This is the last gear in the drive of a small cat robot; it turns the wheel's axle. Measure z along the axle from the robot's middle.

It is driven at 3 to 1 by a gear of 12 teeth, module 0.4, 20°, with a profile shift of +0.25, whose axis is 9.6 mm away. Those teeth run from z=8.9 to 11.6. On the same axis, just inboard, is a larger wheel 15 mm across, from z=6.7 to 8.9, and our part must pass it. The gear is pressed on a knurled 2 mm steel axle and also keeps that axle from sliding: the case's bearing ends at z=3.95 and the cover's thrust face is at 11.65. The motor's current limit allows 25 mN·m at the axle. It's greased once and closed in, and should run quietly. We need 60,000 a year, two per robot.

Three to one from 12 teeth makes 36, and the 9.6 mm centre distance then asks for a profile shift of −0.25 to match the driver's +0.25. I mould it in acetal, which runs quietly and needs little grease.

The teeth are 2.2 mm wide, from z=9.3 to 11.5, fully inside the driver's. At 25 mN·m they carry 25/7.2 = 3.5 N, about 13 MPa at the root with a form factor of 0.3.

The neighbouring wheel's tips come within 9.6 − 7.5 = 2.1 mm of our axis. So the hub that runs inboard is only 3.6 mm across at its end and 3.7 at the gear, which clears them by about 0.25 mm. It ends at z=4.1, and with the gear's face at 11.5 this gives 0.15 mm of play at each end. Its length also gives the 1.97 mm bore a long grip on the knurl.

A 0.9 mm recess thins the web to 1.3 mm, and the gate sits in it, clear of the thrust face.

CAD program (CadQuery, mm):

```python
"""Output gear; here z=0 is the inboard face of its teeth, 9.3 mm from the robot's middle, and z runs outward."""

from math import acos, cos, degrees, pi, radians, sin, tan
import cadquery as cq

TAPER = 0.6
AXLE_D = 2
MODULE = 0.4
WHEEL_TEETH = 36
SHIFT = 0.25
BACKLASH = 0.08
GEAR_W = 2.2
FIRST_Z = 4.1
OUTPUT_Z = 9.3
WEB_RECESS = 0.9


def polar(r, angle):
    return r * cos(radians(angle)), r * sin(radians(angle))


def teeth(count, shift):
    """Involute teeth of 20 degrees; the first points along x."""
    pitch_r, pressure = MODULE * count / 2, radians(20)
    base_r, tip_r, root_r = pitch_r * cos(pressure), pitch_r + MODULE * (1 + shift), pitch_r - MODULE * (1.25 - shift)
    half = (MODULE * (pi / 2 + 2 * shift * tan(pressure)) - BACKLASH / 2) / (2 * pitch_r) + tan(pressure) - pressure
    low = max(base_r, root_r)
    flank = [(r, degrees(half - tan(acos(base_r / r)) + acos(base_r / r))) for r in (low, 0.55 * low + 0.45 * tip_r, tip_r)]
    foot = flank[0][1]
    outline = cq.Workplane("XY").moveTo(*polar(root_r, -foot))
    for k in range(count):
        a = 360 * k / count
        rising = [polar(r, a - t) for r, t in flank]
        falling = [polar(r, a + t) for r, t in reversed(flank)]
        if low > root_r:
            outline = outline.lineTo(*rising[0])
        outline = outline.threePointArc(*rising[1:]).lineTo(*falling[0]).threePointArc(*falling[1:])
        if low > root_r:
            outline = outline.lineTo(*polar(root_r, a + foot))
        outline = outline.lineTo(*polar(root_r, a + 360 / count - foot))
    return outline.close()


# A drafted boss, 3.6 across at its tip
boss = (
    cq.Workplane("XY", origin=(0, 0, FIRST_Z - OUTPUT_Z))
    .circle(3.6 / 2)
    .extrude(OUTPUT_Z - FIRST_Z, taper=-TAPER)
)

gear = (
    teeth(WHEEL_TEETH, -SHIFT)
    .extrude(GEAR_W)
    .faces(">Z").workplane()
    .circle(5.2).circle(2.2)
    .cutBlind(-WEB_RECESS)
    .union(boss)
    .faces("<Z").workplane()
    .hole(AXLE_D - 0.03)
)

# The chamfer at the mouth of the bore
result = gear.faces("<Z").edges(cq.selectors.RadiusNthSelector(0)).chamfer(0.2)
```
